Small parts get dropped on handling machines. This part keeps them off the rails and screw of a linear slide, and stays still while the carriage travels around it.
- It spans the slide's 408 mm length, fixed only at its ends: M4 threads 6 mm from each end, y ±10.5. The distance between the ends' threads varies a little from slide to slide.
- Both end plates have flat tops at height 66 and ledges at 60.5, flat from y 45 to 50.
- The rails below reach y ±46.5.
- It passes through a tunnel in the carriage. Floor: height 64 within y ±33, falling to 59.5 at y ±41.5. Sides: y ±51 up to height 64. Roof: 70.5 within y ±37.5, sloping down to the sides.
- It must never touch the carriage, and must draw out lengthwise for service.
- 1,000 a year, indoors, in dry dust.

A constant section that slides out lengthwise is a natural extrusion, so this is a sawn length of 6063-T6 with milled ends, anodised.

It is 100 mm wide, which overhangs the rails by 3.5 mm a side and leaves 1 mm to the tunnel's sides. The wall is 2 mm. Its flat top lies at height 68, 2.5 mm under the tunnel roof, and the flanks slope down to thickened lips at 60.5. The lips rest on the end plates' ledges and run 1 mm above the tunnel floor. With the slopes, they give the long unsupported span depth that a flat strip would lack.

The four screws are countersunk. The pair at one end sits in holes drawn out by 0.8 mm, to take up the scatter in length.

CAD program (CadQuery, mm):

```python
"""Cover."""

import math
import cadquery as cq

LENGTH = 408
PLATE = 12                              # both end plates
OBLONG = 0.8                            # by which a slotted hole is drawn out
COVER_TOP, COVER_T = 68, 2
COVER_Y, COVER_FLAT_Y, COVER_EDGE_Z = 50, 35, 62
LIP_Z, LIP_Y = 60.5, 44
COVER_LINE_Y, COVER_LINE = 33, 0.25     # a fine groove along each edge of the flat
COVER_SCREW_Y, COVER_HOLE, COVER_SINK = 10.5, 4.8, 8
PLATE_TOP = COVER_TOP - COVER_T


def mirrored(half):
    """The corners (y, z, radius) of a symmetric outline, from those of its +y half."""
    return half + [(-y, z, r) for y, z, r in reversed(half)]


def cover_section():
    slope = math.atan2(COVER_TOP - COVER_EDGE_Z, COVER_Y - COVER_FLAT_Y)
    knee = COVER_FLAT_Y - COVER_T * math.tan(slope / 2)
    return mirrored([(knee, PLATE_TOP, 3), (LIP_Y, PLATE_TOP - (LIP_Y - knee) * math.tan(slope), 0.5), (LIP_Y, LIP_Z, 0.4),
                     (COVER_Y, LIP_Z, 0.4), (COVER_Y, COVER_EDGE_Z, 0.6), (COVER_FLAT_Y, COVER_TOP, 5)])


COVER_HOLES, COVER_SLOTS = ([(x, s * COVER_SCREW_Y) for s in (-1, 1)] for x in (PLATE / 2, LENGTH - PLATE / 2))

corners = cover_section()
cover = cq.Workplane("YZ").polyline([(y, z) for y, z, r in corners]).close().extrude(LENGTH)
for y, z, r in corners:
    cover = cover.edges(cq.selectors.NearestToPointSelector((LENGTH / 2, y, z))).fillet(r)

grooves = (
    cq.Workplane("YZ")
    .pushPoints([(-COVER_LINE_Y, COVER_TOP), (COVER_LINE_Y, COVER_TOP)])
    .polygon(4, 2 * COVER_LINE)
    .extrude(LENGTH)
)
cover = cover.cut(grooves)

# oblong, to take up the scatter of base and plates
slot_ends = [(x + s * OBLONG / 2, y) for x, y in COVER_SLOTS for s in (-1, 1)]
cover = (
    cover.copyWorkplane(cq.Workplane("XY", origin=(0, 0, COVER_TOP)))
    .pushPoints(COVER_HOLES + slot_ends)
    .cskHole(COVER_HOLE, COVER_SINK, 90, depth=COVER_T)
)
lead_in = (COVER_SINK - COVER_HOLE) / 2
for x, y in COVER_SLOTS:
    middle = (
        cq.Workplane("YZ", origin=(x - OBLONG / 2, y, COVER_TOP))
        .polyline([(-COVER_SINK / 2, 0), (-COVER_HOLE / 2, -lead_in), (-COVER_HOLE / 2, -COVER_T),
                   (COVER_HOLE / 2, -COVER_T), (COVER_HOLE / 2, -lead_in), (COVER_SINK / 2, 0)])
        .close()
        .extrude(OBLONG)
    )
    cover = cover.cut(middle)

result = cover
```
